Design the shell between wing and rear lift motor on a drone's boom. A carbon tube inside it takes the rotor's lift; the shell fairs the tube and holds the motor's speed controller.

- Datum: middle of the boom's top line; y aft, z up.
- Tube: 20 across, axis at z -29.5.
- Front neighbour ends at y 140, 44.4 wide and 49.5 deep. Its end has two slots, 5.2 wide and 4.2 high, at x ±16, z -25, to stop the shell from turning.
- Rear neighbour starts at y 375, 40 wide and 45 deep. The metal motor mount also begins there, leaning 2° aft, and needs a stop.
- Controller: 19 × 70 × 12, heat sink up, needs moving air. Power leads arrive from the front; three motor leads leave over the mount.
- Rain, and 4 g on the 36 g controller.
- 240 a year.

With the lift in the tube, this shell carries little more than its controller, 1.4 N at 4 g. It can be thin, but it needs pockets, pegs and cable ways. Sintered PA12 gives those in one piece with a 1.2 mm wall.

Each end closes with a 2 mm wall bored 20.2 mm, so the tube centres the shell. Two 4 mm pegs enter the neighbour's slots and only stop it turning. The slots' extra width takes up scatter in the prints.

The controller lies in an open recess, 20 × 76 mm, its floor 16.5 mm below the top line, with the heat sink in the airstream. A sloping scoop at the wing end leads air in. A 15 mm wide channel passes the leads at both ends, and a 9 × 6 mm slot by the mount lets the motor's leads up.

A pad at the rear is cut to the mount's 2° lean, so the mount stops square on it. A 3 mm hole near the front drains the shell.

The part in build123d (millimetres):

```python
"""Rear boom arm."""

import functools
import math
from bisect import bisect
from itertools import accumulate
from build123d import *

BOND = 0.15  # glue line
ROTOR_Y = 405
BOOM_WALL = 1.2
BOOM_SHAPE = (2.8, 2.4)
BOOM_SEAM = 375
SADDLE = (-60, 140)
BOOM_ROWS = {  # y, half width, bottom, top
    "nose": [(-664, 14.5, -32, -3), (-560, 16.5, -37, -1.5), (-460, 18.5, -42, -0.3), (-BOOM_SEAM, 20, -45, 0)],
    "front arm": [(-BOOM_SEAM, 20, -45, 0), (-220, 21.7, -48.5, 0), (SADDLE[0], 22.5, -50, 0)],
    "saddle": [(SADDLE[0], 22.5, -50, 0), (40, 22.6, -50.2, 0), (SADDLE[1], 22.2, -49.5, 0)],
    "rear arm": [(SADDLE[1], 22.2, -49.5, 0), (260, 21.4, -47.8, 0), (BOOM_SEAM, 20, -45, 0)],
    "tail": [(BOOM_SEAM, 20, -45, 0), (460, 18, -41, 0), (560, 14.5, -32, 0), (686, 10.5, -21, 0)]}
BOOM_TUBE = (20, 18)
BOOM_TUBE_Z = -29.5
BOOM_PEGS = [(16, -25), (-16, -25)]
ROTOR_CANT = 2  # each rotor leans away from the wing, so that its thrust helps its drag to yaw the aircraft
ESC_Y, ESC_SIZE, ESC_FLOOR = 219, (19, 70, 12), -16.5
MOUNT_PLATE = ((-15, 15), (-16, ROTOR_Y - BOOM_SEAM), (-3, 2))
MOUNT_DOWEL_Y = 22
TUBE_DOWEL_Y = 383.5
ADD = Mode.ADD
CUT = Mode.SUBTRACT
Y = Vector(0, 1, 0)
Z = Vector(0, 0, 1)
STANDING = (Align.CENTER, Align.CENTER, Align.MIN)
ALONG_Y = Plane((0, 0, 0), x_dir=Y, z_dir=Z)


def facing(at, way):
    """A place whose z points along way."""
    return Location(Plane(at, z_dir=way))


def block(x, y, z, mode=ADD, r=0):
    """A box between three pairs of limits; r rounds its upright edges."""
    with BuildSketch(Plane.XY.offset(min(z))) as plan:
        with Locations((sum(x) / 2, sum(y) / 2)):
            size = abs(x[1] - x[0]), abs(y[1] - y[0])
            RectangleRounded(*size, r) if r else Rectangle(*size)
    extrude(plan.sketch, abs(z[1] - z[0]), mode=mode)


def rounds(d, starts, way, length, mode=CUT):
    """Bores, or bosses, from each start along way."""
    with Locations([facing(at, way) for at in starts]):
        Cylinder(d / 2, length, align=STANDING, mode=mode)


def turned(profile, at=(0, 0, 0), way=Z, mode=ADD):
    """A profile of (radius, height), revolved about way."""
    plane = Plane(at, z_dir=way)
    revolve(Face(Wire.make_polygon([plane.from_local_coords((r, 0, h)) for r, h in profile])), Axis(at, way), mode=mode)


def pm(half, middle=0):
    return middle - half, middle + half


def cross_section(x, y0, y1, z0, z1, n, mid):
    """The outline across X at x: y0 to y1 wide at height mid, z0 to z1 high. n, above and below: 2 an ellipse, 3 full."""
    y, half, edges = (y0 + y1) / 2, (y1 - y0) / 2, []
    for high, power in zip((z1 - mid, z0 - mid), n):
        turns = [k * math.pi / 400 for k in range(401)]
        rise = [abs(math.sin(t)) ** (2 / power) if 0 < k < 400 else 0 for k, t in enumerate(turns)]
        fine = [Vector(x, y + half * math.copysign(abs(math.cos(t)) ** (2 / power), math.cos(t)), mid + high * r) for t, r in zip(turns, rise)]
        run = [0, *accumulate((b - a).length for a, b in zip(fine, fine[1:]))]
        spots = [(bisect(run, s := run[-1] * k / 12) - 1, s) for k in range(1, 12)]
        points = [fine[0], *(fine[i] + (fine[i + 1] - fine[i]) * ((s - run[i]) / (run[i + 1] - run[i])) for i, s in spots), fine[-1]]
        ways = [Vector(0, 0, way * high).normalized() * (run[-1] / 12) for way in (1, -1)]
        edges.append(Edge.make_spline(points, ways, parameters=list(range(13)), scale=False))
    return Wire(edges)


def rounded(row, depth, how):
    """Rows that close an end over depth: a "dome", or a barrel about "z"."""
    x, y0, y1, z0, z1, n, mid = row
    out = []
    for f in (0.12, 0.2, 0.3, 0.4, 0.5, 0.6, 0.7, 0.8, 0.87, 0.93, 0.97, 0.99, 1):
        fz = f if how == "dome" else 1 - (1 - f) ** 4 * 0.1
        out.append((x + depth * (1 - math.sqrt(1 - f * f)), y0 * f, y1 * f, mid + (z0 - mid) * fz, mid + (z1 - mid) * fz, n, mid))
    return out


def even(rows, count):
    """Rows at even steps, on curves that pass through the given ones and never overshoot them."""
    flat = [(*r[:5], *r[5], r[6]) for r in rows]
    steps = [math.hypot(b[0] - a[0], max(abs(v - u) for u, v in zip(a[1:5], b[1:5]))) for a, b in zip(flat, flat[1:])]
    rates = [[(v - u) / h for u, v in zip(a, b)] for a, b, h in zip(flat, flat[1:], steps)]
    slopes = [rates[0], *([2 * p * q / (p + q) if p * q > 0 else 0 for p, q in zip(a, b)] for a, b in zip(rates, rates[1:])), rates[-1]]
    out = []
    for i in range(count):
        s, k = i * sum(steps) / (count - 1), 0
        while k < len(steps) - 1 and s > steps[k]:
            s, k = s - steps[k], k + 1
        t, h = s / steps[k], steps[k]
        r = [(1 + 2 * t) * (1 - t) ** 2 * a + t * (1 - t) ** 2 * h * p + t * t * (3 - 2 * t) * b + t * t * (t - 1) * h * q for a, b, p, q in zip(flat[k], flat[k + 1], slopes[k], slopes[k + 1])]
        out.append((*r[:5], (r[5], r[6]), r[7]))
    return out


@functools.cache
def body(rows, wall=0.0, start=None, end=None, past=1.0, count=30):
    """A smooth solid along y through rows; with wall, the room inside it, which runs past a square end. start, end: (depth, how) closes that end."""
    rows = [(y, -half, half, z0, z1, n, mid) for y, half, z0, z1, n, mid in rows]
    near = [(rows[max(k - 1, 0)], rows[min(k + 1, len(rows) - 1)]) for k in range(len(rows))]
    fuller = lambda n, size: 1 / (0.5 - math.log2((size * 2 ** (0.5 - 1 / n) - wall) / (size - wall)))  # keeps the wall even in the corners
    rows = [(r[0], *(r[i] + wall * math.hypot(1, (b[i] - a[i]) / (b[0] - a[0])) * (1 if i % 2 else -1) for i in range(1, 5)), tuple(fuller(n, r[2]) for n in r[5]), r[6]) for r, (a, b) in zip(rows, near)]
    for way, how in ((1, start), (-1, end)):
        first, *rest = rows[::way]
        first = (first[0] + way * (wall if how else -past * bool(wall)), *first[1:])
        rows = ((rounded(first, way * (how[0] - wall), how[1]) if how else [first]) + rest)[::way]
    return Solid.make_loft([ALONG_Y * cross_section(*r) for r in even(rows, count)])


def boom_body(name, wall=0.0, past=-2.0):
    rows = tuple((y, half, z0, z1, BOOM_SHAPE, (z0 + z1) / 2) for y, half, z0, z1 in BOOM_ROWS[name])
    ends = {"nose": dict(start=(42, "dome"), count=40), "tail": dict(end=(34, "dome"), count=40)}
    return body(rows, wall, past=past, **ends.get(name, dict(count=6)))


def boom_ways():
    """The carbon tube's bore, through every former."""
    rounds(BOOM_TUBE[0] + 0.2, [(0, -500, BOOM_TUBE_Z)], Y, 1000)


def former_window(y):
    block(pm(13), pm(4, y), (-16, -7), CUT)


CANT = Pos(0, ROTOR_Y - TUBE_DOWEL_Y, BOOM_TUBE_Z) * Rot(ROTOR_CANT, 0, 0) * Pos(0, -MOUNT_DOWEL_Y, -BOOM_TUBE_Z)


def station(end):
    """A rotor's place on the boom's top line, the wing toward +y; end is -1 ahead of the wing."""
    return Pos(0, end * ROTOR_Y, 0) * Rot(0, 0, 90 + 90 * end)


def clear_mount(end, y, z, wide=60):
    """Cuts a box whose limits are in a motor mount's own coordinates."""
    with Locations(station(end) * CANT * Pos(0, sum(y) / 2, sum(z) / 2)):
        Box(wide, y[1] - y[0], z[1] - z[0], mode=CUT)


name = "rear arm"
end = 1

half, long = ESC_SIZE[0] / 2 + 0.5, ESC_SIZE[1] / 2 + 3
scoop = end * (ESC_Y - long)
with BuildPart() as room:
    add(boom_body(name, BOOM_WALL))
    block(pm(half + BOOM_WALL), (scoop - end * 18, end * (ESC_Y + long + BOOM_WALL)), (ESC_FLOOR - 1.5, 5), CUT, r=3)
with BuildPart() as arm:
    add(boom_body(name))
    add(room.part, mode=CUT)
    block(pm(half), pm(long, end * ESC_Y), (ESC_FLOOR, 5), CUT, r=2)
    rounds(30, [(0, scoop + end * 6, 7.5)], (0, -end, 0.32), 30)
    block(pm(7.5), pm(long + 22, end * ESC_Y), (ESC_FLOOR + 0.5, -9.5), CUT)
    rounds(3, [(0, SADDLE[end > 0] + end * 5, -46)], -Z, 6)  # drain
    block(pm(11.5), pm(1.5, end * (BOOM_SEAM + 1)), (-18, -2.5))  # a pad that the leaning mount stops on
    clear_mount(end, (0, MOUNT_PLATE[1][1] + BOND), (-19, 5))
    block(pm(4.5), pm(3, end * (BOOM_SEAM - 7)), (-5, 5), CUT, r=2)  # for the motor's leads
    for x, z in BOOM_PEGS:
        turned([(0, -1), (2, -1), (2, 3.5), (1.5, 4), (0, 4)], (x, SADDLE[end > 0], z), Y * -end)
    boom_ways()
    former_window(SADDLE[end > 0])

result = arm.part
```
